Please design the middle body of a fanless servo motor. It holds the stator, joins both end shields and sheds the heat. Datum: front face and axis; angles from a side's middle, anticlockwise seen from the rear.

- Stator stack: 120.2 mm diameter (js7), 100 long, starting 63 behind the front face. It must stay tight with the body at 100 °C and pass on 43 N m.
- Front shield: spigot 117.96 x 7 with an O-ring. Rear shield: spigot 119.96 x 7 with an O-ring, seated 189 behind the front face.
- Each shield has four M6 screws on a 67 mm radius, at 33.5° and every 90° on, reaching up to 14 mm in, and a 4 mm spring pin at -33.5°, sunk 10.
- Four M10 mounting screws stand ahead of the front face on a 165 mm circle, at 45° to the sides. Heads and key pass along the body and need 10 mm round each axis.

The channel is 155 mm square. One side carries two labels, each 30 mm wide. Hosed down; stored at -20 °C. We need 5,000 a year.

The section can be the same from end to end, so this is an extruded 6063-T6 profile, sawn, bored and painted. It conducts heat well and needs no draft.

Four flats, 50 wide and 140 across, take the labels. Between them the corners are cut back in R12 coves, whose flanks stay 14.8 mm from the mounting screws' axes. Lobes beside the coves hold the M6 threads, 16 deep, with at least 3 mm of metal round them.

The bore is 118 for the first 63 mm and 120 from there on. The 1 mm step is the stack's stop. The stack is 0.2 mm oversize, so the housing is heated to 200 °C and shrunk on. Aluminium outgrows the steel by 1.37 µm/K, so at 100 °C about 0.09 mm of the nominal grip remains. The thinnest wall, at the coves, is 6.5 mm.

Both ends of the bore have a slim lead-in, 0.5 over 1.2 mm, so that the O-rings enter uncut.

CAD program (CadQuery, mm):

```python
"""Housing."""

import math
import cadquery as cq

LEAD_IN = 0.5  # chamfer on seats and spigots
SEAM = 0.5  # chamfer round both ends of the housing
PITCH = {3: 0.5, 4: 0.7, 5: 0.8, 6: 1, 8: 1.25, 12: 1, 20: 1.5}
DRILL_POINT = 140
RING_LEAD = 1.2
FLANGE = 140
HOUSING_X, SHIELD_X = 19, 208
HOUSING_L = SHIELD_X - HOUSING_X
FLAT_W = 50
SHOULDER, LOBE = 62, 43.5  # outer face and flank of the lobes beside each cove
COVE_R = 12
RIB_OUTLINE = [(FLANGE / 2, FLAT_W / 2, 1), (66.5, 26.5, 1), (SHOULDER, 34, 6), (SHOULDER, LOBE, 2)]  # an eighth: x, y, corner radius
TIE_R, TIE_ANGLE = 67, 33.5  # the four screws of each end shield, one in every other lobe
TIE_THREAD = 16
FRONT_BORE = 118
PIN_D = 4
PIN_SUNK = 10
STACK_X = 82
STATOR_D = 120


def polar(r, angle):
    return r * math.cos(math.radians(angle)), r * math.sin(math.radians(angle))


def ring_of(r, count, start=0):
    return [polar(r, start + k * 360 / count) for k in range(count)]


def lean(height, angle):
    return height * math.tan(math.radians(angle))


def turned(points):
    """A half section through (radius, z), revolved about z."""
    return cq.Workplane("XZ").polyline(points).close().revolve(360, (0, 0, 0), (0, 1, 0))


def ribbed(length, eighth=RIB_OUTLINE):
    """The housing's outside: four flats, eight lobes, and four coves that let a key reach the mounting screws."""
    quarter, points = [*eighth, (LOBE, LOBE, COVE_R), *[(y, x, r) for x, y, r in eighth[::-1]]], []
    for _ in range(4):
        points += quarter
        quarter = [(-y, x, r) for x, y, r in quarter]
    body = cq.Workplane("XY").polyline([p[:2] for p in points]).close().extrude(length)
    for radius in sorted({p[2] for p in points}):
        spots = [p[:2] for p in points if p[2] == radius]
        body = (
            body.edges("|Z")
            .filter(lambda e: any(math.dist((e.Center().x, e.Center().y), s) < 1e-4 for s in spots))
            .fillet(radius)
        )
    return body


def drill_depth(d, thread):
    return thread + 2 * PITCH[d]


def drilled(d, deep):
    """A blind hole from z = 0 down, with the drill's point."""
    return turned([(0, 0), (d / 2, 0), (d / 2, -deep), (0, -deep - lean(d / 2, 90 - DRILL_POINT / 2))])


def tapped(d, thread):
    """A blind tapped hole from z = 0 down, with its core hole and the drill's point."""
    core, deep = (d - PITCH[d]) / 2, drill_depth(d, thread)
    return turned([(0, 0), (d / 2, 0), (d / 2, -thread), (core, -thread), (core, -deep), (0, -deep - lean(core, 90 - DRILL_POINT / 2))])


TIE_SCREWS = ring_of(TIE_R, 4, TIE_ANGLE)
PIN_AT = polar(TIE_R, -TIE_ANGLE)

seat, front, shoulder = STATOR_D / 2, FRONT_BORE / 2, STACK_X - HOUSING_X
housing = ribbed(HOUSING_L).faces("|Z").edges().chamfer(SEAM)
housing = housing.cut(
    turned([(0, 0), (front + LEAD_IN, 0), (front, RING_LEAD), (front, shoulder), (seat, shoulder), (seat, HOUSING_L - RING_LEAD), (seat + LEAD_IN, HOUSING_L), (0, HOUSING_L)])
)  # stator seat with its shoulder, and lead-ins for the O-rings

screw, pin = tapped(6, TIE_THREAD), drilled(PIN_D, PIN_SUNK)
for hole, (x, y) in [*[(screw, at) for at in TIE_SCREWS], (pin, PIN_AT)]:
    housing = housing.cut(hole.translate((x, y, HOUSING_L)))
    housing = housing.cut(hole.rotate((0, 0, 0), (1, 0, 0), 180).translate((x, y, 0)))

result = housing
```
